A tailless drone needs an upright fin at its left wing tip, with at least 0.015 m² of side area, to keep it straight. The wing ends in a flat face with a section 196 mm long, its leading edge at x = 626. Behind x = 783 that section belongs to the elevon, which ends 1.2 mm short of the face and has to swing freely, so no glue may go there. Two 4 mm dowels stand 13 mm out of that face at x = 675 and 725, on the chord plane. The fin may reach 75 mm beyond the face. At 30 m/s it takes about 10 N sideways, and it stands in full sun. Each aircraft has one left fin, which makes 120 a year.

The fin has to start as a wing and end as an upright, with twofold curvature and a hollow inside. At 120 a year that favours filament printing over a mould, and ASA stands the sun.

The root repeats the wing's outer section. From 11 mm out, the surface turns up through 76 degrees on a 30 mm radius and then runs straight, leaning out 14 degrees. It rises 137 mm, reaches 70 mm beyond the wing and gives about 0.02 m².

Walls are 1 mm thick. The hollow starts 1.5 mm from the root, which leaves a closed face for glue. Towards the leading edge it narrows to a ridge, so it prints nose up without inner supports. Each dowel enters a boss that joins both walls. Its 4.2 mm hole has a teardrop roof and the boss a 45 degree flank, for the same reason.

The part in CadQuery (millimetres):

```python
"""Left winglet. x runs aft as in the brief, y to the right from the aircraft's middle and z up from the chord plane, so the wing's end face lies at y = -1004."""

import math
from functools import cache
import cadquery as cq

GLUE, RIM = 0.1, 0.08  # bond line, and half of it where two half shells meet
WING_WALL = 0.8
ROOT_Y, SEAM, TIP_Y = 205, 0.5, 1004
ROOT_LEAD, SWEEP = 190, 28.6
STATIONS = (0, 0.02, 0.08, 0.18, 0.30, 0.44, 0.56, 0.66, 0.75, 0.84, 0.93, 0.99)
FOIL_TOP = (0.6, 1.8, 4.0, 5.7, 6.1, 5.0, 3.4, 1.7, 0, 0, 0, 0)  # per cent of the chord, with a reflexed tail
FOIL_BOTTOM = (0.6, 1.6, 3.0, 4.1, 4.5, 4.4, 4.1, 3.7, 3.2, 2.2, 1.0, 0.15)
WING_LINES = ((ROOT_Y + SEAM / 2, 650), (250, 647), (330, 652), (430, 668), (600, 714), (850, 781), (TIP_Y, 822))  # y, trailing edge
WINGLET_BEND_Y, WINGLET_BEND_R, WINGLET_RISE = 1015, 30, 76
WINGLET_LINES = (  # distance from the root, leading edge, trailing edge, thickness against the root's
    (0, 0, 0, 1), (12, 6, 3, 0.96), (30, 16, 8, 0.86), (48, 26, 15, 0.72), (76, 44, 27, 0.58), (112, 85, 42, 0.46),
    (144, 134, 54, 0.34), (163, 180, 62, 0.22), (168, 220, 65, 0.14), (169, 250, 65, 0.06))
DOWEL_X, DOWEL_D, DOWEL_L, DOWEL_BOSS = (675, 725), 4, 16, 8
WINGLET_WALL, WINGLET_HOLLOW = 1, (1.5, 150)  # the hollow lies between these distances from the root


def tan(degrees):
    return math.tan(math.radians(degrees))


def polar(r, degrees):
    return r * math.cos(math.radians(degrees)), r * math.sin(math.radians(degrees))


def steps(a, b, count):
    return [a + (b - a) * k / count for k in range(count + 1)]


def fair(points, t):
    """The point at t (0 to 1) of the cubic B-spline that these control points draw."""
    spans = len(points) - 3
    k = min(int(t * spans), spans - 1)
    knots = [min(max(k + i - 3, 0), spans) / spans for i in range(8)]
    p = list(points[k:k + 4])
    for r in (1, 2, 3):
        for j in range(3, r - 1, -1):
            f = (t - knots[j]) / (knots[j + 4 - r] - knots[j])
            p[j] = [a + (b - a) * f for a, b in zip(p[j - 1], p[j])]
    return p[3]


def reach(points, axis, value):
    """Where along that curve a coordinate has this value."""
    line, low, high = [(p[axis],) for p in points], 0, 1
    rising = fair(line, low) < fair(line, high)
    for _ in range(22):
        middle = (low + high) / 2
        low, high = (middle, high) if (fair(line, middle)[0] < value) == rising else (low, middle)
    return low


def closed(*runs):
    """A wire through curves and single points, with straight lines between them."""
    ends = [(r.startPoint(), r.endPoint()) if isinstance(r, cq.Edge) else (r, r) for r in runs]
    edges = []
    for run, (_, a), (b, _) in zip(runs, ends, ends[1:] + ends[:1]):
        if isinstance(run, cq.Edge):
            edges.append(run)
        if (a - b).Length > 1e-5:
            edges.append(cq.Edge.makeLine(a, b))
    return cq.Wire.assembleEdges(edges)


class Mould:
    """The inside face of one half shell. Its rows of control points follow each other along y; up is 1 or -1."""

    def __init__(self, net, up):
        self.net, self.up = net, up

    @cache
    def row(self, v):
        return [fair(column, v) for column in zip(*self.net)]

    def tip_point(self, u, offset):
        at, aside, ahead = (cq.Vector(*fair(self.row(1 + dv), u + du)) for dv, du in ((0, 0), (1e-5, 0), (0, 1e-5)))
        way = (aside - at).normalized()
        step = (ahead - at).normalized().cross(way).normalized() * (self.up * offset)
        return at + step - way * (step.y / way.y)  # the end section stays flat


def lead(y):
    return ROOT_LEAD + (y - ROOT_Y) * tan(SWEEP)


def wing_row(y, back, up):
    front = lead(y)
    heights = [h * (back - front) / 100 for h in (FOIL_TOP if up > 0 else FOIL_BOTTOM)]
    return [(front + s * (back - front), y, up * (h + RIM)) for s, h in zip((0, *STATIONS, 1), (0, *heights, 0))]


TOP, BOTTOM = (Mould([wing_row(y, back, up) for y, back in WING_LINES], up) for up in (1, -1))


def trail(y):
    return fair(WING_LINES, reach(WING_LINES, 0, y))[1]


def winglet_section(t, hollow=False):
    run, front, back, thick = fair(WINGLET_LINES, t)
    root, flat = TIP_Y + 2 * GLUE, WINGLET_BEND_Y - TIP_Y
    angle = min(max(math.degrees((run - flat) / WINGLET_BEND_R), 0), WINGLET_RISE)
    beyond = max(run - flat - WINGLET_BEND_R * math.radians(WINGLET_RISE), 0)
    cos, sin = polar(1, angle)
    y, z = root + min(run, flat) + WINGLET_BEND_R * sin + beyond * cos, WINGLET_BEND_R * (1 - cos) + beyond * sin
    nose, chord = lead(TIP_Y) - WING_WALL, trail(TIP_Y) - lead(TIP_Y) + WING_WALL

    def point(mould, u):
        p = mould.tip_point(u, WING_WALL)
        s = (p.x - nose) / chord
        edge = mould.up * (WING_WALL + RIM) * min(s * 50, 1)  # the trailing edge keeps its thickness
        across = edge + (p.z - mould.up * RIM * max(1 - s * 50, 0) - edge) * thick
        across -= mould.up * WINGLET_WALL * hollow
        return cq.Vector(nose + front + s * (chord + back - front), y - across * sin, z + across * cos)

    if hollow:  # it closes in a ridge, which prints without supports
        middle = (point(TOP, 0.13) + point(BOTTOM, 0.13)) * 0.5
        ridge = [middle + cq.Vector(0, -sin, cos) * half for half in (-0.4, 0.4)]
        sides = [
            cq.Edge.makeSpline([point(mould, u) for u in steps(0.22, 0.8, 12)[::mould.up]], parameters=steps(0, 1, 12))
            for mould in (TOP, BOTTOM)
        ]
        return closed(*ridge, *sides)
    upper, lower = ([point(mould, u) for u in steps(0, 1, 22)] for mould in (TOP, BOTTOM))
    return closed(cq.Edge.makeSpline(upper[:0:-1] + lower, parameters=steps(0, 1, 44)))


def winglet(side):
    """A printed shell, with a boss from wall to wall for each dowel."""
    start, end = (reach(WINGLET_LINES, 0, run) for run in WINGLET_HOLLOW)
    hollow = cq.Solid.makeLoft([winglet_section(t, True) for t in steps(start, end, 18)])
    outside = cq.Solid.makeLoft([winglet_section(t) for t in steps(0, 1, 28)])

    bosses = cq.Workplane("XY", origin=(0, 0, -150))
    for x in DOWEL_X:
        bosses = (
            bosses.moveTo(x - DOWEL_BOSS / 2, TIP_Y)
            .line(DOWEL_BOSS + DOWEL_L, 0)
            .line(-DOWEL_L, DOWEL_L)
            .line(-DOWEL_BOSS, 0)
            .close()
        )
    bosses = bosses.extrude(300)

    r = DOWEL_D / 2 + GLUE
    dx, dz = polar(r, 135)
    dowels = cq.Workplane("XZ", origin=(0, TIP_Y, 0))
    for x in DOWEL_X:
        dowels = (
            dowels.moveTo(x + dx, dz)
            .threePointArc((x + r, 0), (x + dx, -dz))
            .lineTo(x - r * math.sqrt(2), 0)  # a teardrop's roof
            .close()
        )
    dowels = dowels.extrude(-DOWEL_L + 2)

    tip = cq.Workplane(obj=outside).cut(cq.Workplane(obj=hollow).cut(bosses)).cut(dowels)
    return tip.mirror("XZ") if side < 0 else tip


result = winglet(-1)
```
